A carbon brush collects welding current from the underside of a turning table's rim. This part keeps the brush upright while a spring pushes it up. Depths are from the rim's underside, with a new brush.

- Brush: copper-graphite, 32 mm wide, 25 mm deep and 60 mm long. It must slide freely, pushed with about 19 N, while the rim drags it sideways in either direction.
- Insulating plate: its face lies 18 mm behind the brush's centre. Two M5 screws come through it, 4 mm to the left of that centre, 32 and 43 mm down, and reach 5 mm past its face.
- Wear: the holder is raised by up to 20 mm, and must not touch the rim. Its slots would let it rise 21 mm.
- A spring seat that must stay dead ends 68 mm down. Keep at least 10 mm from it, as this part is live.
- Indoors, with grinding dust.
- One per machine, 300 a year.

The longer the guide, the less the brush leans when the rim drags it. Its height is therefore most of what the neighbours allow. The top is 22 mm below the rim, so 2 mm is left when the holder has risen 20 mm, and 1 mm at the end of its slots, 21 mm up. A guide 1 mm taller would touch the rim there. The bottom is 56 mm down, 12 mm above the dead spring seat. That gives 34 mm.

The window is 32.3 × 25.3 mm, 0.3 mm larger than the brush each way. Over 34 mm the brush can lean by 0.3 / 34, or half a degree.

The back wall is the thickest, 5.35 mm, because it holds the two M5 threads. Reaching 5 mm in, the screws would stop 0.35 mm short of the window. That is too little: a screw may be 0.35 mm too long and the insulating plate some 0.5 mm too thin, and the tapped holes run through, so a screw's end could jam the brush. A further 1 mm washer therefore goes under each head. The screws then reach 4 mm in and stop 1.35 mm short, and 4 mm of thread is enough for the few newtons of the brush's drag. The sides are 3.35 mm and the front 2.35 mm.

It is milled from 6061 aluminium bar, and the window's corners are broached. Aluminium does not rust, and rust in so small a gap could jam the brush.

CAD program (build123d, mm):

```python
"""Brush guide.

x = y = 0 is the brush's centre, and z = 0 is the guide's lower end, 56 mm below the rim's underside.
The insulating plate lies toward -y, so the brief's left is +x. GUIDE_BOTTOM and GUIDE_SCREW_ZS are heights above the floor.
"""

from build123d import *

PX = (1, 0, 0)
PY = (0, 1, 0)
SIDES = (-1, 1)  # right, left
CUT = Mode.SUBTRACT
GUARD_REAR = 237
INSULATOR_X = -2
INSULATOR_T = 6
INSULATOR_FACE = GUARD_REAR + INSULATOR_T
BRUSH_W = 32
BRUSH_T = 25
BRUSH_PLAY = 0.3
BRUSH_X = INSULATOR_X - 4
BRUSH_Y = 261
GUIDE_W, GUIDE_DEEP, GUIDE_H, GUIDE_BOTTOM = 39, 33, 34, 567
GUIDE_SCREW_ZS = (580, 591)
GUIDE_GROOVE_X, GUIDE_GROOVE_L, GUIDE_GROOVE_W, GUIDE_GROOVE_DEPTH = 17, 11, 2, 0.6


def facing(at, way):
    """A place whose z axis points along way; its x axis is the product's x, or y where way lies along x."""
    return Location(Plane(origin=at, z_dir=way, x_dir=PY if abs(way[0]) > 0.999 else PX))


def block(xs, ys, zs, mode=Mode.ADD):
    with Locations(tuple(sum(v) / 2 for v in (xs, ys, zs))):
        Box(*(abs(b - a) for a, b in (xs, ys, zs)), mode=mode)


def bosses(places, way, d, length, mode=Mode.ADD):
    with Locations(*[facing(at, way) for at in places]):
        Cylinder(d / 2, length, align=(Align.CENTER, Align.CENTER, Align.MIN), mode=mode)


def holes(places, way, d, depth):
    bosses(places, way, d, depth, CUT)


back = INSULATOR_FACE - BRUSH_Y
with BuildPart() as p:
    block((-GUIDE_W / 2, GUIDE_W / 2), (back, back + GUIDE_DEEP), (0, GUIDE_H))
    fillet(p.edges().filter_by(Axis.Z), 1)
    Box(BRUSH_W + BRUSH_PLAY, BRUSH_T + BRUSH_PLAY, 2 * GUIDE_H, mode=CUT)
    holes([(INSULATOR_X - BRUSH_X, back, z - GUIDE_BOTTOM) for z in GUIDE_SCREW_ZS], PY, 5, 6)  # M5; a further washer under each head keeps the screws out of the window
    with BuildSketch(Plane.XZ.offset(-back - GUIDE_DEEP)):
        with Locations(*[(s * GUIDE_GROOVE_X, GUIDE_H / 2) for s in SIDES]):
            SlotOverall(GUIDE_GROOVE_L, GUIDE_GROOVE_W, rotation=90)
    extrude(amount=GUIDE_GROOVE_DEPTH, mode=CUT)

result = p.part
```
